Please design the rod that links a reciprocating yoke to a helium refrigerator's displacer. Measure from the yoke's centre. The yoke has a blind 7 mm socket from 23 mm (its end face) down to 14 mm, crossed by a 3 mm pin at 19 mm. The displacer's aluminium cap has its face at 96.3 mm and an M6 × 1 thread 18 mm deep. Between them the rod runs in a plastic guide of 8 mm bore and through a spring-loaded PTFE seal for an 8 mm rod, whose lips close to about 7.6 mm when empty. The yoke end is pushed through seal and guide at assembly, and mustn't cut the lips. Push and pull reach 220 N, and the guide adds 27 N sideways, 42 mm from the pin. Stroke is 25.4 mm at 72 a minute in dry helium. 600 a year.

The seal decides the surface: hard, fine and free of rust without oil. I turn the rod from heat-treated 17-4PH bar and grind the running length to 7.95 mm, for 0.05 mm of play in the guide.

The yoke end is a 6.97 mm spigot. It slips into the 7 mm socket, and being thinner than the closed lips, it carries the edges of its cross hole past them without a touch. A cone 2 mm long, about 14° a side, then spreads the lips to full size.

The spigot starts at 14.5 mm, clear of the socket's floor, and the shoulder at the other end meets the cap 81.8 mm further on. Beyond it are 11 mm of M6 thread with a 4.6 mm relief, so the shoulder seats squarely.

Strength isn't an issue. At the cross hole, the weakest place, 220 N on 18 mm² is 12 MPa, and 27 N × 42 mm on 29 mm³ adds 39.

The part in build123d (millimetres):

```python
"""Drive rod. z = 0 is the spigot's end, 14.5 mm from the yoke's centre, and z runs toward the displacer."""

from math import cos, radians
from build123d import *

PLAY = 0.05
SNUG = 0.03
RUN_OUT = 2
STATION1_X = 180
STATION1_T = 8
STATION2_X = 53
STATION2_T = 8
TUBE1_X, END2_X = STATION1_X + STATION1_T, STATION2_X + STATION2_T
THROW, END_GAP, CRANK_ANGLE = 12.7, 1, 155
DISP1_L = 123
CAP1_L = 12
PIN_X = THROW * cos(radians(CRANK_ANGLE))
DISP1_X, DISP2_X = (x + END_GAP + THROW + PIN_X for x in (TUBE1_X, END2_X))
MOTOR_X = 433
YOKE = (46, 64)
YOKE_PIN = 3
YOKE_PIN_X = 19
ROD_D = 8
ROD_START = 14.5
ROD_THREAD = 6
ROD_THREAD_L = 11
ROD_NECK = 4.6
ROD_SOCKET = 7
ROD_LEAD = 2
ROD_L = MOTOR_X + PIN_X - ROD_START - (DISP1_X + DISP1_L + CAP1_L)
UP = (Align.CENTER, Align.CENTER, Align.MIN)


def disc(d, z0, z1, mode=Mode.ADD):
    with Locations((0, 0, min(z0, z1))):
        Cylinder(d / 2, abs(z1 - z0), align=UP, mode=mode)


def bore(d, z0, z1):
    disc(d, z0, z1, Mode.SUBTRACT)


def taper(d0, d1, z0, z1, mode=Mode.ADD):
    with Locations((0, 0, z0)):
        Cone(d0 / 2, d1 / 2, z1 - z0, align=UP, mode=mode)


def make_ring(inner, outer, length):
    with BuildPart() as p:
        disc(outer, 0, length)
        if inner:
            bore(inner, 0, length)
    return p.part


def groove(inner, outer, z, width):
    with Locations((0, 0, z)):
        add(make_ring(inner, outer, width), mode=Mode.SUBTRACT)


def rims(p, *circles):
    """The round edges at the given diameters and heights."""
    return [e for e in p.edges().filter_by(GeomType.CIRCLE) for d, z in circles
            if abs(2 * e.radius - d) < 0.001 and abs(e.arc_center.Z - z) < 0.001]


def radial(n, z):
    """n places round the axis, each with its z pointing outward."""
    return [Pos(0, 0, z) * Rot(0, 0, 360 * k / n) * Rot(0, 90, 0) for k in range(n)]


ROD_SPIGOT = YOKE[0] / 2 - ROD_START


def rod(length):
    """Its cross-drilled end is thinner than the rod seal's lips, and a 14 degree cone spreads them."""
    with BuildPart() as p:
        disc(ROD_SOCKET - SNUG, 0, ROD_SPIGOT)
        taper(ROD_SOCKET - SNUG, ROD_D - PLAY, ROD_SPIGOT, ROD_SPIGOT + ROD_LEAD)
        disc(ROD_D - PLAY, ROD_SPIGOT + ROD_LEAD, length)
        chamfer(rims(p, (ROD_SOCKET - SNUG, 0), (ROD_D - PLAY, length)), 0.4)
        with Locations(radial(1, YOKE_PIN_X - ROD_START)):
            bore(YOKE_PIN, -ROD_D, ROD_D)
    return p.part


with BuildPart() as p:
    add(rod(ROD_L))
    disc(ROD_THREAD, ROD_L, ROD_L + ROD_THREAD_L)
    groove(ROD_NECK, ROD_D, ROD_L, RUN_OUT)
    chamfer(rims(p, (ROD_THREAD, ROD_L + ROD_THREAD_L)), 0.7)

result = p.part
```
